This sheet builds up the 30 mm long steel core of a servo motor's rotor, sixty to a core and 360,000 a year. The core is pressed on an 18.08 mm straight knurl with a keyway 3 mm wide, its floor 8.05 mm from the axis, and passes on 2.86 N m at up to 4,500 rpm. Outside it carries two rows of eight glued magnets, each 15 mm long, 41 degrees wide, 1.2 mm thick at its edges and 16.5 mm from the axis on its inner face; the second row must stand 7.5 degrees round from the first, and both must be clocked to the keyway.

One sheet serves both rows. Its poles lie 3.75 degrees to one side of the key's tab, so a pack of thirty that is turned over stands 7.5 degrees off the other. One progressive die therefore makes all 360,000, in 0.5 mm electrical steel.

The die also joins each pack with four pegs of 1.5 mm. Four 3 mm holes lie between them on the same circle. Where the packs meet face to face, the pegs of each drop into the holes of the other, and the sheets lie flat.

The 18 mm bore grips the knurl by 0.08 mm. A tab 2.9 mm wide runs in the keyway and stops 0.15 mm above its floor. Eight nibs, 0.9 mm wide and 0.6 mm high, stand in the 1.15 mm spaces between the magnets and place them for gluing.

CAD program (CadQuery, mm):

```python
"""Rotor lamination."""

import math
import cadquery as cq

SHEET_T = 0.5
INTERLOCK_D, INTERLOCK_PIT, INTERLOCK_H = 1.5, 1.48, 0.25  # half-sheared pegs, by which the dies join the sheets into packs
POLES, STAGGER = 8, 7.5
CORE_D, CORE_BORE = 33, 18
CORE_HOLE_R, CORE_HOLE = 12.7, 3  # holes and interlocks in turn
CORE_TAB_W = 2.9
CORE_TAB_TIP = 8.2
NIB_W, NIB_H = 0.9, 0.6  # between the magnets


def polar(r, degrees):
    return r * math.cos(math.radians(degrees)), r * math.sin(math.radians(degrees))


def pinwheel(x, y):
    """A point and its three copies, a quarter turn apart."""
    return [(x, y), (-y, x), (-x, -y), (y, -x)]


CORE_HOLES = pinwheel(*polar(CORE_HOLE_R, 180 / POLES))
ROTOR_INTERLOCKS = [(x, -y) for x, y in CORE_HOLES]  # where the packs meet, the pegs of each lie in the holes of the other


def circles(d, spots, height, z=0):
    return cq.Workplane("XY", origin=(0, 0, z)).pushPoints(spots).circle(d / 2).extrude(height)


def rotor_nibs():
    """A pole lies half the stagger beside +x, so that a pack which is turned over stands the whole stagger off the other."""
    return (
        cq.Workplane("XY")
        .polarArray(CORE_D / 2, 180 / POLES - STAGGER / 2, 360, POLES)
        .rect(2 * NIB_H, NIB_W)
        .extrude(SHEET_T)
    )


def rotor_tab():
    return (
        cq.Workplane("XY", origin=(CORE_TAB_TIP, 0, 0))
        .box(CORE_TAB_W, CORE_TAB_W, SHEET_T, centered=(False, True, False))
        .edges("|Z")
        .fillet(0.25)
    )


result = (
    cq.Workplane("XY")
    .circle(CORE_D / 2)
    .extrude(SHEET_T)
    .union(rotor_nibs())
    .cut(cq.Workplane("XY").circle(CORE_BORE / 2).extrude(SHEET_T))
    .union(rotor_tab())
    .cut(circles(CORE_HOLE, CORE_HOLES, SHEET_T))
    .union(circles(INTERLOCK_D, ROTOR_INTERLOCKS, INTERLOCK_H, SHEET_T))
    .cut(circles(INTERLOCK_PIT, ROTOR_INTERLOCKS, INTERLOCK_H))
)
```
